- Holds the fixed contact of a 24 kV switch off the tank's earthed front wall, in SF6.
- Distances count from the wall's inner face. The contact's holder bears on the post at 98 mm.
- The post turns onto an M10 stud, whose flange is 20 mm across and 1 mm high.
- Two brass inserts with M10 threads are given. Each is 38 mm long, with a rounded head 25 mm across and a neck of 15 mm. They lie at 1 to 39 mm and 60 to 98 mm, heads facing each other.
- Voltage: 125 kV impulse; at least 55 mm along the surface.
- In a short circuit of 50 kA peak the contact pulls sideways with 0.9 kN, 31.5 mm beyond the post's end.
- An earthed rib passes 42.5 mm from the axis.
- -25 to 40 °C in the air outside the tank. At full load in air of 40 °C the gas round the post reaches about 55 °C, and the contact is hotter still. We need 9,000 a year.

I cast the post in epoxy under pressure, round both inserts. One piece then insulates and carries, and no bolt runs through it.

Between the inserts' heads are 21 mm of solid resin. At 125 kV that is 6 kV/mm on average, and the round heads keep the peak low. Three ribs of 54 mm lengthen the surface path to about 120 mm. They stay 15.5 mm clear of the earthed rib.

The shank is 40 mm thick. Its weakest place is the plain resin at the end of the lower insert, where the side force has a lever of 98 + 31.5 − 39 = 90.5 mm. The moment is 81 N m, and on a modulus of 6,280 mm³ this gives 13 MPa.

At the foot the shank widens to 44 mm, and a recess 1 mm deep takes the stud's flange. At the other end the resin stops at 97.5 mm. The insert stands 0.5 mm proud, so the screw clamps brass and does not crush resin.

CAD program (OpenSCAD, mm):

```openscad
// Post insulator.

$fn = 96;
eps = 0.01;

STUD_FLANGE = 1;
TANK_T = 2.5;
TANK_FRONT = 346;
TANK_BACK = 610;
POLE_Y = (TANK_FRONT + TANK_BACK) / 2;
HOLDER_FRONT = 31.5;
INSERT_L = 38;
POST_L = POLE_Y - HOLDER_FRONT - TANK_FRONT - TANK_T;

function unit(v) = v / norm(v);

// Points of an arc that rounds the corner at here, between the directions back and on.
function rounded(here, back, on, radius) =
    let (
        half = acos(back * on) / 2,
        centre = here + unit(back + on) * radius / sin(half),
        first = here + back * radius / tan(half) - centre,
        start = atan2(first[1], first[0]),
        turn = sign(on[0] * back[1] - on[1] * back[0]) * (180 - 2 * half),
        steps = ceil($fn * abs(turn) / 360)
    )
    [for (i = [0:steps]) centre + radius * [cos(start + turn * i / steps), sin(start + turn * i / steps)]];

// Points through corners [a, b] or [a, b, radius].
function outline(corners) =
    let (n = len(corners), points = [for (c = corners) [c[0], c[1]]])
    [for (k = [0:n - 1])
        let (
            here = points[k],
            back = unit(points[(k + n - 1) % n] - here),
            on = unit(points[(k + 1) % n] - here)
        )
        for (p = len(corners[k]) < 3 ? [here] : rounded(here, back, on, corners[k][2])) p];

// Revolves corners [radius, z] about z.
module spun(profile) {
    rotate_extrude() polygon(outline(profile));
}

INSERT = [
    [0, 0], [12.5, 0, 6], [12.5, 28, 2], [7.5, 28],
    [7.5, INSERT_L + eps], [0, INSERT_L + eps]
];

// Its rounded head anchors it in the resin and shields the place where the neck comes out.
module post_insert() {
    spun(INSERT);
}

ribs = [
    for (z = [22, 44, 66])
        for (corner = [[20, z - 3, 2], [27, z, 2], [27, z + 6, 2], [20, z + 9, 2]])
            corner
];

difference() {
    spun(concat([[0, 0], [22, 0]], ribs, [[20, POST_L - 0.5, 2], [0, POST_L - 0.5]]));
    translate([0, 0, -eps]) cylinder(d = 21, h = STUD_FLANGE + eps);
    translate([0, 0, STUD_FLANGE + INSERT_L]) rotate([180, 0, 0]) post_insert();
    translate([0, 0, POST_L - INSERT_L]) post_insert();
}
```
